- Closes the free end of a linear slide and supports the tail of its screw.
- Datum: joint face on the base (x = 0, outward positive), mounting face z = 0, mid-plane y = 0.
- Base: 60 mm wide, 23 mm high. Four M3 threads, 7 mm deep, at y = ±25, z = 4.5 and 17.5. Two 3 mm dowels at y = ±15, z = 3.25 stand out 5 mm and set the alignment.
- Screw axis at z = 23. Its bearing, 17 mm outside, lies from x = 3 to 9, goes on from outside and must slide as the screw grows. The screw ends at x = 10.5.
- A polyurethane stop ring, 20 mm outside, 15 mm bore and 8.5 mm long, must stand 6.5 mm out toward the carriage.
- In a crash a grease nipple 3.2 mm across enters to x = 3.1 at y = 14.5, z = 28.5.
- Crash load: about 2.5 kN outward on the ring.
- Room: 66 mm wide, z = 0 to 45, x up to 12.
- 3,000 a year.

The block is a thick plate with pockets and one accurate bore. At 3,000 a year a gravity die pays, so I cast it in A356 with 2 degrees of draft and machine only the joint face and the holes.

It is 10.5 mm thick, flush with the end of the screw. Its underside starts at z = 0.5, so it never lifts the base off its mounting face.

The 17 mm bore runs right through, so the bearing goes in from outside and can slide. On the carriage side a dovetail seat 2 mm deep, 19.2 mm just under its chamfered mouth and 20 mm at its floor, holds the stop ring. Its step takes the crash load.

The M3 heads sit in cast notches at x = 7, which leaves 3.5 mm for a 3 mm head. The dowel holes are reamed to 3.02 mm to slide on. They end just past the dowels, which then can't creep out of the base. A pocket 6 mm across and 4 mm deep takes the nipple.

The part in CadQuery (millimetres):

```python
"""End block."""

import math
import cadquery as cq

AXIS_Z = 23  # screw and motor, over the mounting face
EDGE = 0.5  # edge breaks and lead-ins
CLEAR = {2.5: 2.9, 3: 3.4, 4: 4.5, 5: 5.5}


def both_sides(*places):
    return [(side * y, z) for y, z in places for side in (1, -1)]


RELIEF = 0.5
END_SCREW_Y, END_SCREW_LOW, END_SCREW_HIGH = 25, 4.5, 17.5
END_SCREWS = both_sides((END_SCREW_Y, END_SCREW_LOW), (END_SCREW_Y, END_SCREW_HIGH))
DOWELS = both_sides((15, 3.25))
DOWEL_L = 10
DOWEL_IN = 5
DOWEL_DRILL = 2.8
DOWEL_SLIP, DOWEL_ENTRY = 3.02, 0.3  # reamer for the castings, whose bearing seats the dowels locate; lead-in
DOWEL_ROOM = DOWEL_L - DOWEL_IN + 0.3
DOWEL_CORE = DOWEL_ROOM + 0.7
TAIL_D = 6
TAIL_BEARING = (TAIL_D, 17, 6, 9.4)  # 606
STOPPER_D = 20
STOPPER_SEAT_D, STOPPER_SEAT = 19, 2  # the seat's mouth; a dovetail opens it to the stopper's size
HOUSING_W = 59.6
CAST_R, CAST_STOCK = 0.8, 1
BLOCK_T, BLOCK_W, BLOCK_H, BLOCK_R, BLOCK_DRAFT = 10.5, HOUSING_W, 39.5, 2, 2
NOTCH_X, NOTCH_R = 7, 3.4  # a notch for each screw's head
POCKET_D, POCKET_DEPTH = 6, 4  # takes the grease nipple when the stopper is squeezed
NIPPLE_AT = (14.5, 28.5)


def face_x(x):
    """A workplane across the travel at x; its own x and y are Y and Z."""
    return cq.Workplane("YZ", origin=(x, 0, 0))


def cone(d1, d2, length, x, way=1):
    """A cone on the screw's axis, from d1 at x to d2 at length along way."""
    return cq.Workplane(
        obj=cq.Solid.makeCone(d1 / 2, d2 / 2, length, cq.Vector(x, 0, AXIS_Z), cq.Vector(way, 0, 0))
    )


def dowel_hole():
    """In a casting: reamed to just past the dowel, which can't then creep out of the base."""
    point = DOWEL_DRILL / 2 / math.tan(math.radians(59))
    return (
        cq.Workplane("XY")
        .polyline([
            (0, 0),
            (0, DOWEL_SLIP / 2 + DOWEL_ENTRY),
            (DOWEL_ENTRY, DOWEL_SLIP / 2),
            (DOWEL_ROOM, DOWEL_SLIP / 2),
            (DOWEL_ROOM, DOWEL_DRILL / 2),
            (DOWEL_CORE, DOWEL_DRILL / 2),
            (DOWEL_CORE + point, 0),
        ])
        .close()
        .revolve(360, (0, 0), (1, 0))
    )


def block_casting():
    """The end block as it leaves the die, with stock on the face toward the base."""
    notch = BLOCK_W - 2 * (END_SCREW_Y - NOTCH_R)
    outline = cq.Sketch().rect(BLOCK_W, BLOCK_H - RELIEF).vertices().fillet(BLOCK_R)
    casting = (
        cq.Workplane("YZ", origin=(-CAST_STOCK, 0, (RELIEF + BLOCK_H) / 2))
        .placeSketch(outline)
        .extrude(BLOCK_T + CAST_STOCK, taper=BLOCK_DRAFT)
        .faces(">X")
        .edges()
        .fillet(CAST_R)
    )
    low = (
        cq.Sketch()
        .push(both_sides((BLOCK_W / 2, 0)))
        .rect(notch, 2 * (END_SCREW_LOW + NOTCH_R))
        .reset()
        .vertices()
        .fillet(NOTCH_R)
    )
    low_notches = face_x(NOTCH_X).placeSketch(low).extrude(BLOCK_T - NOTCH_X, taper=-BLOCK_DRAFT)
    high_notches = (
        face_x(NOTCH_X)
        .pushPoints(both_sides((BLOCK_W / 2, END_SCREW_HIGH)))
        .slot2D(notch, 2 * NOTCH_R)
        .extrude(BLOCK_T - NOTCH_X, taper=-BLOCK_DRAFT)
    )
    return casting.cut(low_notches).cut(high_notches)


stock = face_x(0).center(0, AXIS_Z).rect(2 * BLOCK_W, 2 * BLOCK_H).extrude(-2 * CAST_STOCK)
block = block_casting().cut(stock)

# tail bearing's bore, with the stopper's seat at its mouth
block = (
    block.cut(face_x(0).center(0, AXIS_Z).circle(TAIL_BEARING[1] / 2).extrude(BLOCK_T))
    .cut(cone(STOPPER_SEAT_D, STOPPER_D, STOPPER_SEAT, 0))
    .cut(cone(STOPPER_SEAT_D + 2 * EDGE, STOPPER_SEAT_D, EDGE, 0))
    .cut(cone(TAIL_BEARING[1] + 2 * EDGE, TAIL_BEARING[1], EDGE, BLOCK_T, -1))
)

# screws, dowels and the grease nipple's pocket
block = block.cut(face_x(0).pushPoints(END_SCREWS).circle(CLEAR[3] / 2).extrude(BLOCK_T))
for y, z in DOWELS:
    block = block.cut(dowel_hole().translate((0, y, z)))
block = block.cut(face_x(0).center(*NIPPLE_AT).circle(POCKET_D / 2).extrude(POCKET_DEPTH))

result = block
```
